A rack of 14 reagent cartridges is lifted out by its two outermost rails, which also close the outer lanes. One part should serve left and right.

Distances in mm, outward from the outer lane's centre; heights from the face on which the cartridge slides:
- Cartridge flange: 20 wide, 1.2 thick; wells 13 wide, the two rear ones 9.1.
- End plates, 133 apart, have 3.2 mm holes at 10 out, 5.4 below the face, and end at 13 out.
- A magnet bar passes at heights 8.6 to 24.6 and ends at 9.5 out. The door's side is at 19 out.
- The left rail holds an M4 ball plunger crosswise, 28.8 from the rear plate, 5.4 below the face, with its sleeve's end 4.75 from the lane's centre.
- The loaded rack weighs about 16 N.
- Spikes press up to 12 N on the rail, and must not lift the cartridge as they withdraw.
- Ethanol, ultraviolet light. 600 a year.

Groove, wall and finger lip all run along the lane, so one extruded section in 6063-T6 gives them together. It is sawn to 133 mm, drilled, tapped and anodised.

On the lane's side, a ledge carries the flange and a cap 1.6 mm above it holds the flange down when the spikes withdraw. The ledge is 6 mm wide, with an M3 thread in the middle of each end.

Outside, a 2 mm wall rises to a lip that projects 2.5 mm for the fingers. The wall's inner face is 11 mm from the lane's centre, so the magnet bar passes 1.5 mm inside it. The lip ends at 15.5 mm, 3.5 mm short of the door's side. Each rail lifts 8 N, which gives 8 x 2.5 / (133 x 3² / 6) = 0.1 MPa in the lip.

Turned end for end, the same part fits the other side. Both ends therefore have threads and a 5 mm conical lead-in. The M4 hole for the ball plunger stays empty on the right.

CAD program (CadQuery, mm):

```python
"""Side rail, as it stands on the left.

x runs to the front from the middle of the rail's length. y runs toward the lane,
whose centre is at y = 11.5. The cartridge slides on the face at z = 131.4.
"""

import cadquery as cq

PITCH = {3: 0.5, 4: 0.7, 5: 0.8, 6: 1, 8: 1, 10: 1}  # M8 and M10 are fine
COMB_X = (216, 351)
COMB_T = 2
LANE_X = COMB_X[0] + COMB_T / 2, COMB_X[1] - COMB_T / 2
LANE_MID, LANE_HALF = sum(LANE_X) / 2, (LANE_X[1] - LANE_X[0]) / 2
LEDGE_Z, SHOULDER_Z, CAP_Z, LANE_SCREW_Z = 122, 131.4, (133, 136), 126  # a cartridge's flange runs between a rail's ledge and its cap
LEDGE_W, WEB_W, CAP_W, LEAD_IN_D = 9, 2.6, 6, 5
SIDE_WALL, SIDE_LIP, SIDE_LIP_Z = (-1.5, 0.5), -4, (140, 143)  # the outer rails' finger lips
DETENT_PAST = 1.8
HOT_WELLS = (244, 232)

SIDE_SCREW_Y = (SIDE_WALL[0] + LEDGE_W / 2) / 2
DETENT_X = HOT_WELLS[0] + DETENT_PAST


def tapped(body, plane, d, depth):
    """Blind threads; the drill goes on past them."""
    thread = cq.Workplane(plane).circle(d / 2).extrude(-depth)
    drill = cq.Workplane(plane).circle((d - PITCH[d]) / 2).extrude(-depth - 3 * PITCH[d])
    return body.cut(thread).cut(drill)


LANE_FLANK = [(LEDGE_W / 2, LEDGE_Z), (LEDGE_W / 2, SHOULDER_Z), (WEB_W / 2, SHOULDER_Z), (WEB_W / 2, CAP_Z[0]), (CAP_W / 2, CAP_Z[0]), (CAP_W / 2, CAP_Z[1])]
SIDE_SECTION = LANE_FLANK + [(SIDE_WALL[1], CAP_Z[1]), (SIDE_WALL[1], SIDE_LIP_Z[1]), (SIDE_LIP, SIDE_LIP_Z[1]), (SIDE_LIP, SIDE_LIP_Z[0]), (SIDE_WALL[0], SIDE_LIP_Z[0]), (SIDE_WALL[0], LEDGE_Z)]
MOUTH_Z = (SHOULDER_Z + CAP_Z[0]) / 2
DETENT_SEAT = (DETENT_X - LANE_MID, LEDGE_W / 2, LANE_SCREW_Z)

rail = cq.Workplane("YZ").polyline(SIDE_SECTION).close().extrude(LANE_HALF, both=True)
rail = rail.cut(cq.Workplane("XZ", origin=DETENT_SEAT).circle(4 / 2).extrude(LEDGE_W))

for sign in (-1, 1):
    end = cq.Plane(origin=(sign * LANE_HALF, SIDE_SCREW_Y, LANE_SCREW_Z), xDir=(0, 1, 0), normal=(sign, 0, 0))
    rail = tapped(rail, end, 3, 8)
    # they lead the flange into its groove
    mouth = cq.Solid.makeCone(
        LEAD_IN_D / 2,
        0,
        LEAD_IN_D / 2,
        pnt=cq.Vector(sign * LANE_HALF, CAP_W / 2, MOUTH_Z),
        dir=cq.Vector(-sign, 0, 0),
    )
    rail = rail.cut(cq.Workplane(obj=mouth))

result = rail
```
